- Purpose: hold a small electric motor on a model boat's mast head. Datum: the motor's shaft axis.
- Motor: steel can, 20 mm across with two flats 15 mm apart, 20.5 mm long, 17 g. Pupils push it in from the end, and it must neither slip nor turn.
- Below it, a 4.83 mm machine screw runs parallel to the shaft, 15 mm under it. Its 9 mm head bears on the bracket's front.
- The bracket's back lies flat on a block 8.8 mm thick, whose top is 10 mm below the shaft. A 3.2 mm nut sits behind the block. The screw is 25.4 mm long.
- With the nut eased, the bracket swings about the screw's axis by hand; the screw may turn with it.
- Loads: 2.2 mN m of motor torque at stall, 0.05 N of thrust.
- Splashes of fresh water.
- Quantity: 20,000 a year.

Holding the can by its flats stops it from turning without any fastener. The mount is a ring of 23 × 18 mm with 1.5 mm walls around a 20 × 15 mm window. Four ribs, 0.15 mm high, pinch the flats. The thin walls give with them, and a 6 mm notch in the lower wall lets that side spring too.

A round-ended lug reaches down to the screw. Its hole is 4.2 mm wide with teeth at 3.4 mm, so the 4.83 mm screw cuts its own thread in them and doesn't work loose.

The depth of 10 mm gives the can a long seat and still leaves over 3 mm of screw beyond the nut. HDPE has the give that ribs and teeth need. The piece is drawn along the motor's axis and parted at half its depth, with the window slightly narrower there, so both mould halves release.

The part in CadQuery (millimetres):

```python
"""Motor mount. The motor's shaft axis is Z, +Y is up, and z = 0 is half the depth. One half is drawn and mirrored. The window narrows to its middle, and four ribs pinch the can's flats; a notch lets the lower wall spring."""

import math
import cadquery as cq


def slope(degrees):
    return math.tan(math.radians(degrees))


DRAFT = 0.5
CRUSH_FLANK = 50
TEETH, LEAD_IN = 6, 0.5
CAN_D = 20
CAN_FLATS = 15
MOUNT_WIDTH, MOUNT_HEIGHT, MOUNT_DEPTH = 23, 18, 10
LUG_DROP, LUG_WIDTH, NOTCH_WIDTH, NOTCH_DEPTH = 15, 9.8, 6, 2.6
LUG_ROOT_D, LUG_GRIP_D, LUG_TOOTH = 4.2, 3.4, 1.4  # the lug's teeth, in which the mount screw cuts its thread
CAN_RIB_X, CAN_RIB_LENGTH, CAN_RIB_HEIGHT = 4.5, 8, 0.15  # ribs on the can's flats; the thin walls give with them


def toothed_hole(depth, root, grip, tooth):
    """The room of a hole with pointed teeth, in which the screw cuts its thread, and a lead-in at both mouths."""
    half = depth / 2
    room = cq.Workplane(obj=cq.Solid.makeCone(root / 2, root / 2 + half * slope(DRAFT), half))
    ridge = (
        cq.Workplane("XY")
        .polyline([(grip / 2, 0), (root - grip / 2, -tooth), (root - grip / 2, tooth)])
        .close()
        .extrude(half, taper=DRAFT)
    )
    for i in range(TEETH):
        room = room.cut(ridge.rotate((0, 0, 0), (0, 0, 1), i * 360 / TEETH))
    mouth = cq.Solid.makeCone(
        grip / 2 - LEAD_IN, grip / 2 + LEAD_IN, 2 * LEAD_IN, pnt=cq.Vector(0, 0, half - 2 * LEAD_IN)
    )
    return room.union(cq.Workplane(obj=mouth)).mirror("XY", union=True)


def crush_rib(length, height):
    """A pointed ridge along Y that stands on z = 0, with a foot sunk below it; its sloping ends lead in."""
    foot = 2 * height * slope(CRUSH_FLANK)
    ends = (
        cq.Workplane("YZ")
        .polyline([
            (-length / 2, -height),
            (length / 2, -height),
            (length / 2 - LEAD_IN, 2 * height),
            (LEAD_IN - length / 2, 2 * height),
        ])
        .close()
        .extrude(length, both=True)
    )
    return (
        cq.Workplane("XZ")
        .polyline([(-foot, -height), (foot, -height), (0, height)])
        .close()
        .extrude(length, both=True)
        .intersect(ends)
    )


rib = crush_rib(CAN_RIB_LENGTH, CAN_RIB_HEIGHT).rotate((0, 0, 0), (1, 0, 0), 90)
hole = toothed_hole(MOUNT_DEPTH, LUG_ROOT_D, LUG_GRIP_D, LUG_TOOTH)

x, y, lug, r = MOUNT_WIDTH / 2, MOUNT_HEIGHT / 2, LUG_WIDTH / 2, 0.5
part = (
    cq.Workplane("XY")
    .moveTo(r - x, y)
    .lineTo(x - r, y)
    .tangentArcPoint((x, y - r), relative=False)
    .lineTo(x, r - y)
    .tangentArcPoint((x - r, -y), relative=False)
    .lineTo(lug + r, -y)
    .tangentArcPoint((lug, -y - r), relative=False)
    .lineTo(lug, -LUG_DROP)
    .threePointArc((0, -LUG_DROP - lug), (-lug, -LUG_DROP))
    .lineTo(-lug, -y - r)
    .tangentArcPoint((-lug - r, -y), relative=False)
    .lineTo(r - x, -y)
    .tangentArcPoint((-x, r - y), relative=False)
    .lineTo(-x, y - r)
    .tangentArcPoint((r - x, y), relative=False)
    .close()
    .extrude(MOUNT_DEPTH / 2, taper=DRAFT)
    .mirror("XY", union=True)
)

for y, width, height, depth, taper in (
    (0, CAN_D, CAN_FLATS, MOUNT_DEPTH / 2, DRAFT),
    (-CAN_FLATS / 2, NOTCH_WIDTH, 2 * NOTCH_DEPTH, MOUNT_DEPTH / 2, DRAFT),
    (0, CAN_D + LEAD_IN, CAN_FLATS + LEAD_IN, 2 * LEAD_IN, 30),
):
    cut = (
        cq.Workplane("XY", origin=(0, y, -MOUNT_DEPTH / 2))
        .rect(width, height)
        .extrude(depth, taper=taper)
    )
    part = part.cut(cut).cut(cut.mirror("XY"))

for x in (-CAN_RIB_X, CAN_RIB_X):
    upper = rib.translate((x, CAN_FLATS / 2, 0))
    part = part.union(upper).union(upper.rotate((0, 0, 0), (0, 0, 1), 180))

result = part.cut(hole.translate((0, -LUG_DROP, 0)))
```
